Connect a reducer's output to a spindle that runs back through the reducer's hollow middle. Datum: the output face, outward positive. The face is 174 mm across with a 76 mm bore, free to 34 mm deep. It has eight M8 threads on 156 mm, the first at −10°, and an 8 mm dowel at 58 mm radius and 60°. An 85 by 2 mm O-ring in the face seals against your part.

The spindle ends at −6.5 mm. Its external spline has 46 teeth, module 1, 25°, 47.8 mm over the tips, and is 0.02 mm tight by intent: the joint reverses and may have no play. A plate 62.7 mm across and 14 thick is bolted to the spindle's end and must pull on your part through a 0.5 mm shim. A 176 mm cover with a spigot of 62.9 by 2 mm closes the outside and must seal in grease; eight 14 mm holes in it clear the heads of the screws on 156 mm. The joint must come apart for service. Peak torque is 1,225 N m. One per robot, 400 robots a year.

A flanged sleeve does it: a 10 mm flange on the output face and a barrel reaching 33 mm into the bore, 1 mm short of the limit. The barrel is 75.94 mm, so it centres the hub.

The spline fills 26 mm of the barrel. Spread over all 46 teeth, 1,225 N m presses the flanks with about 25 MPa. I turn the hub from heat-treated 42CrMo4 and broach the spline.

A 63 mm recess goes down to −7 mm, where shim and end plate bear. Eight 9 mm holes take the screws. They carry the torque by friction, which needs about 13 kN each at a coefficient of 0.15. The dowel only sets the angle, so it gets a radial slot and cannot fight the centring.

A groove in the outer face takes a 70 by 2.5 O-ring against the cover. Two M8 threads on 116 mm push the tight spline apart again.

The model, in CadQuery:

```python
"""Spindle hub."""

import math
import cadquery as cq


def polar(r, angle):
    return r * math.cos(math.radians(angle)), r * math.sin(math.radians(angle))


def ring(d, count, first=0):
    return [polar(d / 2, first + 360 * k / count) for k in range(count)]


PLAY = 0.06
SLOT_PLAY = 1
OUTPUT_BORE = 76
OUTPUT_AT = ring(156, 8, -10)
OUTPUT_DOWEL_AT = [polar(58, 60)]
COVER_D = 176
HUB_T = 10
HUB_L = 33
COVER_BOSS = 63
HUB_FLOOR = -7
TEETH, MODULE, ANGLE = 46, 1, 25  # involute; 25 degrees in place of the usual 30, for the hob
MINOR = MODULE * (TEETH - 1.8)
OUTER_EDGE, BORE_EDGE = 0.3, 0.5
RING_BORE, RING_CORD = 70, 2.5
GROOVE_DEPTH, GROOVE_WIDTH = 0.8, 1.4  # of the cord: 20% squeeze, 70% fill


def socket_outline():
    """The corners of a broached spline, whose straight flanks touch the shaft's on the pitch circle."""
    half = 90 / TEETH
    (u, v), slope = polar(MODULE * TEETH / 2, half), math.tan(math.radians(ANGLE - half))
    gap = [
        (u + rise * MODULE, side * (v - rise * MODULE * slope))
        for rise, side in ((-1.1, -1), (1.05, -1), (1.05, 1), (-1.1, 1))
    ]
    return [
        polar(math.hypot(x, y), math.degrees(math.atan2(y, x)) + 360 * k / TEETH)
        for k in range(TEETH)
        for x, y in gap
    ]


spigot_r = (OUTPUT_BORE - PLAY) / 2
flange_r = COVER_D / 2
minor_r = MINOR / 2
boss_r = COVER_BOSS / 2

section = [
    (spigot_r - OUTER_EDGE, -HUB_L),
    (spigot_r, -HUB_L + OUTER_EDGE),
    (spigot_r, 0),
    (flange_r - OUTER_EDGE, 0),
    (flange_r, OUTER_EDGE),
    (flange_r, HUB_T - OUTER_EDGE),
    (flange_r - OUTER_EDGE, HUB_T),
    (boss_r + BORE_EDGE, HUB_T),
    (boss_r, HUB_T - BORE_EDGE),
    (boss_r, HUB_FLOOR),
    (minor_r + BORE_EDGE, HUB_FLOOR),
    (minor_r, HUB_FLOOR - BORE_EDGE),
    (minor_r, -HUB_L + BORE_EDGE),
    (minor_r + BORE_EDGE, -HUB_L),
]

socket = (
    cq.Workplane("XY", origin=(0, 0, -HUB_L))
    .polyline(socket_outline())
    .close()
    .extrude(HUB_L + HUB_T)
)

top = cq.Workplane("XY", origin=(0, 0, HUB_T))

hub = (
    cq.Workplane("XZ")
    .polyline(section)
    .close()
    .revolve(360, (0, 0, 0), (0, 1, 0))
    .cut(socket)
    .copyWorkplane(top)
    .pushPoints(OUTPUT_AT)
    .circle(9 / 2)
    .cutBlind(-HUB_T)
    .copyWorkplane(top)
    .pushPoints(ring(116, 2, 150))
    .circle(8 / 2)
    .cutBlind(-HUB_T)
    .copyWorkplane(top)
    .circle(RING_BORE / 2 + GROOVE_WIDTH * RING_CORD)
    .circle(RING_BORE / 2)
    .cutBlind(-GROOVE_DEPTH * RING_CORD)
    .copyWorkplane(top)
    .pushPoints(OUTPUT_DOWEL_AT)
    .slot2D(8 + 2 * SLOT_PLAY, 8, 60)
    .cutBlind(-HUB_T)
)

result = hub
```
